We need the wall that closes one end of a drip trough under pumps and heaters; 400 a year. Take the trough's underside, midway between its front and rear, as datum. The trough is a U of 0.8 mm stainless 304 sheet, 186 mm from front to rear. Its front wall is 20 mm high and its rear wall 16 mm, so that it overflows to the rear. It holds about 1.5 L of water or thermal oil.

The trough's underside lies loose on a level ledge, 166 mm long and centred on the datum. It must not creep forward or back while the machine is wheeled about, yet once the cabinet's rear cover is off, a technician lifts it by up to 10 mm and draws it out to the rear without tools. A post stands 3 mm outside the trough's end.

The wall has two jobs: to close the U, and to keep the trough on its ledge. One flat piece does both. I cut it by laser from the trough's own sheet, 0.8 mm stainless 304, so that the two weld together evenly and nothing rusts. That leaves 2.2 mm to the post.

It is 186 mm long and 20 mm high, level with the front wall. The 16 mm rear wall therefore stays the lowest edge, and the trough can't spill sideways.

Below the trough's floor, a toe 9 mm wide and 5 mm deep hangs at each end. The gap between the toes is 168 mm, which leaves 1 mm of play at each end of the ledge. Lifting by a little over 5 mm frees them. Their lower corners are rounded to 2 mm for the hands that draw the tray out. The wall's two upper corners are rounded to 2 mm too: left square, the rear one would stand 4 mm above the rear wall as a point of 0.8 mm sheet, where it can cut those same hands. That leaves 18 mm at the very edge, still above the 16 mm rear wall. At the front, the curve bares the top corner of the trough's own wall, which is filed round to match once the two are welded.

The part in FreeCAD (millimetres):

```python
"""Tray end. Its two toes drop over the ends of the runner, which is the ledge under the trough.
Drawn lying flat: x runs along the ledge, y up from the trough's underside, and z out from the trough's end."""

import FreeCAD as App
import Part
from FreeCAD import Vector

DRIP_Y = (150, 336)
DRIP_H = 20
DRIP_T = 0.8
DRIP_TOE = 5
RUNNER_L = 166


def block(xs, ys, zs):
    size = [b - a for a, b in (xs, ys, zs)]
    return Part.makeBox(*size, Vector(xs[0], ys[0], zs[0]))


length = DRIP_Y[1] - DRIP_Y[0]
end = block((-length / 2, length / 2), (-DRIP_TOE, DRIP_H), (0, DRIP_T))
end = end.cut(block((-RUNNER_L / 2 - 1, RUNNER_L / 2 + 1), (-DRIP_TOE, 0), (0, DRIP_T)))
# The toes' lower corners and the wall's upper ones, for the hands that draw the tray out
corner_edges = [
    e for e in end.Edges
    if e.BoundBox.ZLength > DRIP_T / 2 and min(abs(e.CenterOfMass.y + DRIP_TOE), abs(e.CenterOfMass.y - DRIP_H)) < 0.01
]
end = end.makeFillet(2, corner_edges)

result = end
Part.show(result)
```
